Pupils take the wheels of their robot on and off many times, so a separate piece has to stand between motor shaft and plastic wheel. Measure from its motor-side end, outward.

The shaft is 5.96 mm with a flat 2.45 from its centre, and reaches 6.8 mm in. Locking to it must work with a 2 mm hex key. The wheel's socket is hexagonal: 12.3 across flats near its mouth, narrowing to 12.0 at its floor, 24.8 mm out. Ahead of it is a round mouth of 15.1 mm, from 5.5 to 7.4. The floor is 2.2 mm thick with a 7.1 mm hole. One M4 x 20 screw with a 9 x 0.8 washer, included in its length, holds the wheel from outside and must not crush the plastic.

Torque reaches 0.48 N m, and the wheel adds 55 N at 18 mm. Make it for 800 a year, for dry indoor use.

Turned from free-cutting steel 11SMnPb30 and zinc plated, the collar is 27 mm long. Its 15 mm body centres the wheel's mouth and gives an M4 set screw 4.5 mm of wall to thread into. That screw bears on the shaft's flat.

A milled hexagon, 12 mm across flats and 17.8 long, wedges into the narrow end of the socket and so drives without play. Beyond it a 7 mm spigot passes through the socket's floor. It is 2.2 mm long, just the floor's thickness, so the washer lands on steel however hard a child tightens.

The wheel screw has 10 mm of thread, from 8.2 to 18.2 mm deep, behind a 4.5 mm clearance bore. With 19.2 mm below its washer the screw ends at 7.8 mm, 1 mm short of the shaft.

CAD program (CadQuery, mm):

```python
"""Collar. Bore end on z = 0, hexagon and spigot toward -z, set screw on +x"""

import math
import cadquery as cq

PLATE_W = 148
UNC_HOLE = 4.5
WHEEL_W = 25
TRACK = 201
SKIN = 2.2
HEAD_SEAT_DEPTH = 3.5
FLANGE_T = 4
COLLAR_D, COLLAR_L, COLLAR_Z, HEX_AF, SPIGOT_D, WHEEL_THREAD_L = 15, 7, -4.5, 12, 7, 10
WHEEL_Z = PLATE_W / 2 + FLANGE_T - TRACK / 2
COLLAR_END = WHEEL_Z - WHEEL_W / 2 + HEAD_SEAT_DEPTH - COLLAR_Z
HEX_L = -COLLAR_END - COLLAR_L - SKIN
COLLAR_BORE, COLLAR_REAMED, COLLAR_PILOT, COLLAR_DRILLED, COLLAR_CHAMFER = 6, 7.5, 5.8, 8.2, 0.4
M4 = 4


def cone(d):
    """The height of a 118 degree drill point."""
    return d / 2 / math.tan(math.radians(59))


c, nose, tapped = COLLAR_CHAMFER, -COLLAR_L - HEX_L, -COLLAR_DRILLED - WHEEL_THREAD_L
collar = (
    cq.Workplane("XZ")
    .polyline([
        (COLLAR_BORE / 2 + c, 0), (COLLAR_BORE / 2, -c), (COLLAR_BORE / 2, -COLLAR_REAMED), (COLLAR_PILOT / 2, -COLLAR_REAMED),
        (COLLAR_PILOT / 2, -COLLAR_DRILLED), (M4 / 2, -COLLAR_DRILLED - cone(COLLAR_PILOT - M4)), (M4 / 2, tapped + cone(UNC_HOLE - M4)),
        (UNC_HOLE / 2, tapped), (UNC_HOLE / 2, COLLAR_END), (SPIGOT_D / 2 - c, COLLAR_END), (SPIGOT_D / 2, COLLAR_END + c), (SPIGOT_D / 2, nose),
        (HEX_AF / 2 - c, nose), (COLLAR_D / 2, nose + c + (COLLAR_D - HEX_AF) / 2), (COLLAR_D / 2, -c), (COLLAR_D / 2 - c, 0),
    ])
    .close()
    .revolve(360, (0, 0, 0), (0, 1, 0))
)
around_hex = (
    cq.Workplane("XY", origin=(0, 0, -COLLAR_L))
    .circle(COLLAR_D)
    .polygon(6, HEX_AF / math.cos(math.radians(30)))
    .extrude(-HEX_L)
)
set_screw = cq.Workplane("YZ").center(0, -COLLAR_L / 2).circle(M4 / 2).extrude(COLLAR_D)

result = collar.cut(around_hex).cut(set_screw)
```
